Something has to hold a 30 g electronics box on the forearm, and let the wearer take it off with one hand. The forearm is 58 x 48 mm at that place, about 170 mm round; other wearers run from 155 to 190 mm.

The box has a bar along each side, about 4 mm thick, with the two crowns 41 mm apart and 26 mm of clear width between cheeks. The slot between bar and box is 2.9 mm clear. Between the bars, the box's underside is flat. Hook tape and loop tape, both 20 mm wide, will be sewn on to close the loop; together they hold 15 N/cm². Wearers pull with up to 50 N. Sweat and washing are normal. Ten a year.

One size must suit arms from 155 to 190 mm and still sit snugly, so the strap is ribbed woven elastic. At ten a year it comes off the roll and is only cut to length, with a hot knife that melts the yarns together: a raw end would fray in the wash. The stock is 25 mm wide and 1.2 mm thick, which fits the 26 mm between the cheeks and the slots.

It runs up one side of the arm, over the first bar, flat under the box, over the second bar and round to its own start. Box and arm thus have the elastic between them.

The length is about 250 mm. On a 170 mm arm the ends lap by 37 mm: 3.7 x 2.0 cm x 15 N/cm² holds 111 N, twice the tug. Beyond the lap, 19 mm stays free as a grip, and it also gives the reserve for a thicker arm. The ribs are the weave's own.

The part in CadQuery (millimetres):

```python
"""Arm strap. Tape off the roll, with the ribs of its weave; it is only cut to length."""

import math
import cadquery as cq

CLOTH = 0.8
ELASTIC = 1.2
STRAP_W, STRAP_T, STRAP_RIBS = 25, ELASTIC, 11
STRAP_R, STRAP_CENTRE, STRAP_LAP, ARM_FLAT, NEAR_TURN = 24.6, (8.5, -25.2), 60, 10, -99.2  # its ends lap by 37 mm
STRAP_PATH = [  # straight, radius, turn: round the arm, over the near bar, under the box, over the far bar, to the free end
    (1, STRAP_R, -STRAP_LAP), (ARM_FLAT, STRAP_R, NEAR_TURN), (21.2, 1.9, -102), (4.1, 4, 21.2), (29, 4, 21.2), (4.1, 1.9, -68.5),
    (9.9, STRAP_R + STRAP_T + 2 * CLOTH, -132.7), (29, 0, 0)]
FURROW_W, FURROW_DEPTH = 0.3, 0.2  # the relief of the stock as it is woven


def pos(x, y):
    return cq.Location((x, y, 0))


def rot(angle):
    return cq.Location((0, 0, 0), (0, 0, 1), angle)


def tape_section(start, path, thick, width, shift=0.0):
    """The edge of a wrapped tape, from steps (straight, radius, turn) along its middle."""
    place, bends = start, []
    for straight, radius, turn in path:
        place, r = place * pos(straight, 0), math.copysign(radius, turn)
        if turn:
            bends.append([place * pos(0, r) * rot(turn * k / 2) * pos(0, -r) for k in range(3)])
            place = bends[-1][-1]

    def point(place, offset):
        return (place * pos(0, offset)).toTuple()[0][:2]

    left, right = shift + thick / 2, shift - thick / 2
    section = cq.Workplane("XY").workplane(offset=-width / 2).moveTo(*point(start, left))
    for first, middle, last in bends:
        section = section.lineTo(*point(first, left)).threePointArc(point(middle, left), point(last, left))
    section = section.lineTo(*point(place, left)).lineTo(*point(place, right))
    for first, middle, last in reversed(bends):
        section = section.lineTo(*point(last, right)).threePointArc(point(middle, right), point(first, right))
    return section.lineTo(*point(start, right)).close()


def lap_start(centre, path):
    """Start and heading of a tape whose first bend ends under the arm, below the centre of that bend."""
    straight, radius, turn = path[0]
    return pos(*centre) * rot(-turn) * pos(straight, -radius) * rot(180)


def rib_lines():
    return [(k - (STRAP_RIBS - 2) / 2) * STRAP_W / STRAP_RIBS for k in range(STRAP_RIBS - 1)]


start = lap_start(STRAP_CENTRE, STRAP_PATH)
tape = tape_section(start, STRAP_PATH, STRAP_T, STRAP_W).extrude(STRAP_W)
furrow = tape_section(start, STRAP_PATH, 2 * FURROW_DEPTH, FURROW_W, STRAP_T / 2).extrude(FURROW_W)
for z in rib_lines():
    tape = tape.cut(furrow.translate((0, 0, z)))

result = tape
```
